We need a cover for the hand opening under a robot's elbow. It keeps fingers and dirt away from a twisting bundle of wires, some of them at 200 V, and comes off when the elbow's screws or the wiring need attention.

The opening is 88 mm across, in the flat underside of a painted aluminium casting, which is earthed. Around it is a round recess, 106.6 mm across and 2.5 mm deep. Four M3 threads lie on a 97 mm circle in the recess, at 45° to the arm's length. Tools and workpieces pass below, so nothing may hang lower than the casting's underside. The only load is a push by hand and the weight of some wire. Dry indoor air; 600 a year.

A flat disc does the job: 106 mm across, so 0.3 mm stays free all round for paint and casting tolerance. It fills the recess's whole 2.5 mm, which makes it flush and gives the countersinks enough depth.

The four holes are 3.4 mm and countersunk to 6.8 mm, so M3 countersunk heads end level with the face and nothing hangs below. 5052 sheet is light, doesn't rust where the paint is scratched by repeated removal, and is stiff enough over an 88 mm opening for a hand's push. Laser cutting needs no tool for a round blank with four holes; only countersinking and masking follow before painting. Paint in the countersinks could cut the lid off from the casting's earth, and a damaged 200 V wire would then make it live. All four are therefore masked before painting, so that the screws join bare metal to the casting.

CAD program (FreeCAD, mm):

```python
"""Lower lid, drawn upside down: z = 0 lies against the recess's floor, and the countersunk face at z = 2.5 looks down in use."""

import math
import FreeCAD as App
import Part
from FreeCAD import Vector

LID_T = 2.5
LOWER_LID = (106, 97, 88)
CLEAR = {3: 3.4, 4: 4.5, 5: 5.5, 6: 6.6}


def polar(r, angle):
    return r * math.cos(math.radians(angle)), r * math.sin(math.radians(angle))


def circle_of(pcd, count, z, start=0, x=0):
    return [Vector(x + u, v, z) for u, v in (polar(pcd / 2, start + 360 * k / count) for k in range(count))]


def sunk(screw, t, spots):
    """Cutters for countersunk screws, with the heads at z = t."""
    r = CLEAR[screw] / 2
    tools = []
    for spot in spots:
        shank = Part.makeCylinder(r, t - r, spot)
        head = Part.makeCone(r, 2 * r, r, spot + Vector(0, 0, t - r))
        tools.append(shank.fuse(head))
    return tools


LOWER_LID_HOLES = sunk(3, LID_T, circle_of(LOWER_LID[1], 4, 0, 45))  # masked before painting: the screws earth the lid through bare countersinks
d = LOWER_LID[0]
t = LID_T

part = Part.makeCylinder(d / 2, t)
for hole in LOWER_LID_HOLES:
    part = part.cut(hole)

result = part.removeSplitter()
Part.show(result)
```
